A tilting camera head hangs between two uprights on a crawler's deck. One side is driven by a servo; this upright carries the free side.

Datum: the tilt axis, where it crosses the head's middle; x sideways, y back.
- Head: its side wall is at x -16.5. Inside sits a ball bearing, bore 3, outside 10, inner ring 5.25 across, from x -15.5 to -11.5. A 7 mm hole in the wall leads to it.
- Deck: 22.5 below the axis. It has a socket 5.3 wide from x -16.85 to -22.15, running from y -2 to 6 and 11 deep, with a 2.5 mm hole in its floor for a 2.2 mm screw from below.
- Sideways push on the head: 50 N at axis height, possibly all on this upright.
- The head swings 82.5° in use.

Quantity: 100 a year, for damp indoor use.

The sideways push decides how this arm is made. At the deck it gives 50 × 22.5 = 1,125 N·mm on a tenon of 7.7 x 5 mm, or 35 MPa. PETG takes about 45 along its layers and less across them, so the arm is printed lying on its outer face, solid, in 0.12 mm layers. The margin is thin and wants a test.

The upright is 5 mm thick and 11.6 wide, rounded about the axis. It starts 0.2 mm above the deck, so the screw from below draws the tenon onto the socket's floor and not the shoulder onto the deck.

A steel dowel, 3 x 8, is the pivot. It is glued in a drilled hole 4.5 mm deep that stops 2 mm short of the outer face. A 5 mm boss, 1.5 high, passes the head's wall and touches only the bearing's inner ring.

The part in CadQuery (millimetres):

```python
"""Pin arm."""

import cadquery as cq

AXLE_Z = 55  # wheel axles
DROP = 3  # the motors lie this far under the middle of their housing
MID_Z = AXLE_Z + DROP  # middle of the housings, and the roll axis
TILT_Y, TILT_Z = -38, 105.5  # camera axis
HEIGHT = 50
PLAY = 0.2
PILOT = 1.8
PILOT_DEPTH = 8
TOP_Z = MID_Z + HEIGHT / 2
EDGE = 0.5
PIN_L = 8
PIN_HOLE = 3.1
PIN_END = -20
PIN_BEARING_X = -15.5
ARM_X, ARM_T, ARM_W = 17, 5, 11.6
TENON_L = 11
TENON_W = 7.7
TENON_BACK = -32


def at_x(x):
    """The plane at x, with y and z as its axes."""
    return cq.Workplane("YZ", origin=(x, 0, 0))


def arm():
    """An upright of the camera's fork, about the tilt axis, with the tenon that stands in the body."""
    foot, back = TOP_Z - TILT_Z, TENON_BACK - TILT_Y
    upright = (
        at_x(-ARM_X)
        .moveTo(-ARM_W / 2, 0)
        .threePointArc((0, ARM_W / 2), (ARM_W / 2, 0))
        .lineTo(ARM_W / 2, foot + PLAY)
        .lineTo(back, foot + PLAY)
        .lineTo(back, foot - TENON_L)
        .lineTo(back - TENON_W, foot - TENON_L)
        .lineTo(back - TENON_W, foot + PLAY)
        .lineTo(-ARM_W / 2, foot + PLAY)
        .close()
        .extrude(-ARM_T)
        .faces("<X")
        .edges()
        .filter(lambda e: e.Center().z > foot / 2 - 1)
        .chamfer(EDGE)
    )
    pilot = (
        cq.Workplane("XY", origin=(-(ARM_X + ARM_T / 2), back - TENON_W / 2, foot - TENON_L))
        .circle(PILOT / 2)
        .extrude(PILOT_DEPTH - 0.5)
    )
    return upright.cut(pilot)


result = (
    arm()
    .union(at_x(-ARM_X).circle(5 / 2).extrude(ARM_X + PIN_BEARING_X))
    .cut(at_x(PIN_END).circle(PIN_HOLE / 2).extrude(PIN_L))
)
```
